One piece has to clamp a thrust bearing's outer ring from behind and carry the cylinder's push, up to 1,600 N, into the belt housing.

With z = 0 at the bearing's rear face and z counted rearward, the housing has a web from 0 to 5 mm that can be opened to 33 mm and cut as this piece needs. The outer ring is 30 mm across with a 25 mm bore, and the shields inside it must not be touched. The holder round it ends 0.5 mm short of the bearing's rear face. A lock nut turning with the shaft, 18.5 mm over its corners, fills the first 5 mm.

A toothed pulley 22.2 mm across is already on the shaft when this piece goes in over it. The pulley's front face is at 6.5 mm. It can be reached only from the rear, round that pulley, and must take up the length errors of the bearing and its holder. 10,000 a year.

A threaded ring takes up any length error, which a shoulder or circlip would not. It is turned from 6061-T6 tube with an M33 x 1 outside thread.

The 25.5 mm bore passes over the pulley with 1.7 mm a side, clears the lock nut, and bears only on the outer ring. At 1,600 N the contact, from 26.1 to 29.4 mm, sees 1,600 / 144 mm² = 11 MPa. About 3.9 mm of thread engages, at 4 MPa.

The ring is 6 mm long: it fills the web, stands 1 mm out behind it and stays 0.5 mm off the pulley. A slot 5 mm wide and 1.5 deep is milled across the rear face. A tubular spanner with two tongues reaches it round the pulley. Removable thread locker on the M33 thread keeps the ring from backing off.

CAD program (FreeCAD, mm):

```python
"""Bearing stopper. Here z = 0 is its slotted rear face, 6 mm behind the bearing, and z runs forward to the bearing."""

import FreeCAD as App
import Part
from FreeCAD import Vector

EDGE = 0.3  # chamfer of the bore's front edge
THREAD_START = 0.8  # chamfer at the start of a turned thread
STOPPER_D, STOPPER_L, STOPPER_BORE_D = 33, 6, 25.5  # M33 x 1
STOPPER_SLOT_W, STOPPER_SLOT_DEPTH = 5, 1.5  # for a tubular spanner with two tongues


def half_section(steps):
    """A turned piece's half section from (diameter, height) corners."""
    points = [Vector(d / 2, 0, z) for d, z in steps]
    return Part.Face(Part.makePolygon(points + points[:1]))


def ends(d, low, high, first, last):
    """A diameter from low to high with a chamfer at each end; negative chamfers open a bore."""
    start = [(d - 2 * first, low), (d, low + abs(first))] if first else [(d, low)]
    end = [(d, high - abs(last)), (d - 2 * last, high)] if last else [(d, high)]
    return start + end


def turned(outside, inside):
    """The half section between an outside and a bore."""
    return half_section(outside + inside[::-1])


STOPPER_OUTSIDE = ends(STOPPER_D, 0, STOPPER_L, THREAD_START, THREAD_START)
STOPPER_INSIDE = ends(STOPPER_BORE_D, 0, STOPPER_L, 0, -EDGE)

stopper = turned(STOPPER_OUTSIDE, STOPPER_INSIDE).revolve(Vector(0, 0, 0), Vector(0, 0, 1), 360)
slot = Part.makeBox(
    2 * STOPPER_D, STOPPER_SLOT_W, STOPPER_SLOT_DEPTH, Vector(-STOPPER_D, -STOPPER_SLOT_W / 2, 0)
)

result = stopper.cut(slot).removeSplitter()
Part.show(result)
```
